A 600 g battery pack, 57 mm wide, 130 mm tall and 88 mm deep, rides upright on the back of an 80 mm column tube with a 5 mm wall, and must drop in and lift out by hand without tools, yet stay put while the machine pounds 120 times a minute. Measured up from its foot, the pack has a recess 24 mm wide and 1.5 mm deep in its outward face from 51.7 to 59 mm, and it plugs down onto a connector of 24 x 10 x 9 mm, with a 30 x 16 x 2 mm flange, under the middle of its foot. The cables enter the tube through a 14 mm hole 13 mm below the foot, the tube's wall is tapped M4 at 13 and 76 mm above the foot, the holster is wiped with disinfectant, and ten are needed a year.

The pack slides down into a sleeve with 2.5 mm walls and 0.3 mm of play all round, so the connector meets it in line. The rim stops at 60 mm, and more than half of the pack stands free for the hand.

Two slits free a tongue 20 mm wide in the outer wall, and its barb drops 0.8 mm into the recess. Over about 30 mm the tongue bends by 3 × 2.5 × 0.8 / (2 × 30²) = 0.33 %, which PA12 stands for many changes. Its end leans out for the thumb.

The back is hollowed to the tube's round. Two M4 screws hold it to the tube wall: one above the rim, the other reached through a 10 mm hole in the outer wall. A closed chamber below holds the wiring, and a short spout lines the tube's hole, so that its edge cannot cut the cables. Sintering makes latch, spout and sleeve in one piece without a tool.

Two 4 mm holes in the outer wall, 20 mm to each side of the middle, drain the sleeve. Without them, disinfectant that runs down the pack would stand 8 mm deep round the live contacts before it reached the driver's hole. The holes dip 0.5 mm below the sleeve's floor, so that no sill holds it back.

The part in CadQuery (millimetres):

```python
"""Battery holster. The pack drops onto its contacts and a latch falls in; a thumb on the latch frees it.

y runs up from the pack's foot, and z outward from the tube's axis.
"""

import cadquery as cq

FOREARM = 470
TUBE_D = 80
TUBE_BORE = 70
BATTERY = (57, 130, 88)
BATTERY_Z = 44
BATTERY_PLAY = 0.3
HOLSTER_WALL, HOLSTER_FOOT, HOLSTER_RIM, HOLSTER_BACK, HOLSTER_SCREWS, HOLSTER_WAY = 2.5, -25, 60, 84, (13, 76), (14, -13)
LATCH_W, LATCH_ROOT, LATCH_Y, LATCH_BARB, LATCH_TOP = 20, 22, 52, 0.8, 70
CONTACTS = (24, 10, 9)
CONTACT_FLANGE = 2
CLEARANCE = {3: 3.4, 4: 4.5, 5: 5.5, 6: 6.6, 8: 9, 10: 11}
SUNK_HEAD = {3: 6.72, 4: 8.96, 5: 11.2, 6: 13.44}

TUBE_WALL = (TUBE_D - TUBE_BORE) / 2

BATTERY_FRONT, CONTACTS_Z = BATTERY_Z + BATTERY[2], BATTERY_Z + BATTERY[2] / 2
HOLSTER_SCREW_Z = BATTERY_Z - BATTERY_PLAY - 0.2


def rod(d, at, length):
    """A cylinder that rises along z."""
    return cq.Workplane(origin=at).circle(d / 2).extrude(length)


def upright(size, r, y0, y1):
    """A rounded prism along y, about the pack's middle."""
    return (
        cq.Workplane(origin=(0, y0, CONTACTS_Z))
        .box(size[0], y1 - y0, size[1], centered=(True, False, True))
        .edges("|Y")
        .fillet(r)
    )


room = [side + 2 * BATTERY_PLAY for side in BATTERY[::2]]
outside, wall = [side + 2 * HOLSTER_WALL for side in room], BATTERY_FRONT + BATTERY_PLAY

back = cq.Workplane(origin=(0, HOLSTER_FOOT, TUBE_D / 4)).box(
    room[0] - 8, HOLSTER_BACK - HOLSTER_FOOT, BATTERY_Z - BATTERY_PLAY - TUBE_D / 4, centered=(True, False, False)
)
tube = cq.Workplane("XZ").circle(TUBE_D / 2).extrude(FOREARM / 2, both=True)
latch_slots = (
    cq.Workplane(origin=(0, LATCH_ROOT, BATTERY_FRONT))
    .pushPoints([(-LATCH_W / 2 - 0.75, 0), (LATCH_W / 2 + 0.75, 0)])
    .box(1.5, HOLSTER_RIM - LATCH_ROOT, wall + HOLSTER_WALL - BATTERY_FRONT, centered=(True, False, False))
)
latch = (
    cq.Workplane("YZ")
    .polyline([
        (LATCH_Y, wall + HOLSTER_WALL),
        (LATCH_Y, BATTERY_FRONT - LATCH_BARB),
        (LATCH_Y + 2, BATTERY_FRONT - LATCH_BARB),
        (LATCH_Y + 6, wall),
        (HOLSTER_RIM, wall),
        (LATCH_TOP, wall + 6),
        (LATCH_TOP, wall + 6 + HOLSTER_WALL),
        (HOLSTER_RIM, wall + HOLSTER_WALL),
    ])
    .close()
    .extrude(LATCH_W / 2, both=True)
)

holster = (
    upright(outside, 6, HOLSTER_FOOT, HOLSTER_RIM)
    .union(back)
    .cut(tube)
    .union(rod(HOLSTER_WAY[0] - 0.3, (0, HOLSTER_WAY[1], TUBE_BORE / 2 - 1), TUBE_WALL + 3))  # lines the cable's hole in the tube
    .cut(upright(room, 4, 0, HOLSTER_RIM))
    .cut(upright(room, 4, HOLSTER_FOOT + HOLSTER_WALL, -CONTACT_FLANGE - HOLSTER_WALL))
    .cut(upright([side + 0.2 for side in CONTACTS[:2]], 1, HOLSTER_FOOT + HOLSTER_WALL, 0))
    .cut(upright([side + 6.4 for side in CONTACTS[:2]], 1, -CONTACT_FLANGE, 0))
    .cut(rod(HOLSTER_WAY[0] - 2.3, (0, HOLSTER_WAY[1], 0), CONTACTS_Z))
    .cut(latch_slots)
    .union(latch)
    .cut(rod(10, (0, HOLSTER_SCREWS[0], BATTERY_FRONT), 5))  # lets the driver in
)
for x in (-20, 20):
    holster = holster.cut(rod(4, (x, 1.5, BATTERY_FRONT), 5))  # drains the sleeve, from 0.5 below its floor

# Clearance and countersink for ISO 10642 screws, begun 1 above the heads.
holster = (
    holster.copyWorkplane(cq.Workplane(origin=(0, 0, HOLSTER_SCREW_Z + 1)))
    .pushPoints([(0, y) for y in HOLSTER_SCREWS])
    .cskHole(CLEARANCE[4], SUNK_HEAD[4] + 2, 90)
)

result = holster
```
